Closing the valve chamber of a nitrogen flow controller against 10 bar, this part also lets a magnet outside act on the plunger inside, and stops the plunger after 0.2 mm of lift. With heights from the block's top, the block has a 15 mm recess in which a wave washer of 14.7 x 12.7 mm must be held down at -2.2 mm, a gland 18.8 mm wide and 1.15 mm deep for a 15 x 1.5 mm O-ring, and four M3 threads on a 17 mm square; the plunger is 7.4 mm thick up to 18.5 mm, with a 10 mm collar whose top is at 0 when shut. A magnetic pole with a 7.95 mm spigot enters from above and shoulders at 22 mm, a steel flux washer of 22 mm with a 9.3 mm hole must rest at 7.5 mm, neighbours leave 11.8 mm each way from the axis, and 3,000 washable pieces are needed a year.

The wall between magnet and plunger should be thin, gas-tight and non-magnetic, or the flux would run along it past the plunger. 316L is tight and non-magnetic, bears washing and can be welded to the pole. The tube is 9 mm outside and 8 mm inside, which leaves the plunger 0.3 mm clear all round. At 10 bar its wall sees 1 x 4 / 0.5 = 8 MPa.

Bore and tube are turned in one chucking, so they share an axis. A 13 mm counterbore ends 0.2 mm above the block's top, and its floor stops the collar. The spigot round it reaches down 2.2 mm to hold the wave washer.

The flange seats metal to metal and squeezes the O-ring by 23%. Pressure lifts it with 1 MPa x 278 mm² = 278 N, about 70 N a screw. It is 4 mm thick and milled to 23 mm square, with corners left round at 31 mm. A 15 mm boss carries the flux washer 0.5 mm above the 3 mm high screw heads.

CAD program (CadQuery, mm):

```python
"""Valve sleeve."""

import cadquery as cq

CLEAR = {2.5: 2.7, 3: 3.4}  # clearance holes
SCREW_M = 3
SLIP = 0.05  # play of what slides into a bore
LIFT = 0.2
CHAMBER_D = 13
SPIGOT_D = 15
GUIDE_DEPTH = 3
FLANGE_W, FLANGE_D, FLANGE_T, BOSS_H = 23, 31, 4, 7.5
FLANGE_SCREWS = [(x, y) for x in (-8.5, 8.5) for y in (-8.5, 8.5)]
SLEEVE_D, SLEEVE_BORE, SLEEVE_H = 9, 8, 22
WAVE_H = 0.8
SPIGOT_L = GUIDE_DEPTH - WAVE_H  # the flange seats on the block, and a wave washer holds the guide spring's rim

sleeve = (
    cq.Workplane("XY")
    .circle(FLANGE_D / 2)
    .extrude(FLANGE_T)
    .intersect(cq.Workplane("XY").rect(FLANGE_W, FLANGE_W).extrude(FLANGE_T))
    .faces("<Z").workplane()
    .circle((SPIGOT_D - SLIP) / 2)
    .extrude(SPIGOT_L)
    .faces(">Z").workplane()
    .circle(SPIGOT_D / 2)
    .extrude(BOSS_H - FLANGE_T)
    .faces(">Z").workplane()
    .circle(SLEEVE_D / 2)
    .extrude(SLEEVE_H - BOSS_H)
    .faces("<Z").workplane()
    .circle(CHAMBER_D / 2)
    .cutBlind(-(SPIGOT_L + LIFT))
    .faces(">Z").workplane()
    .hole(SLEEVE_BORE)
    .pushPoints(FLANGE_SCREWS)
    .hole(CLEAR[SCREW_M])
)

result = sleeve
```
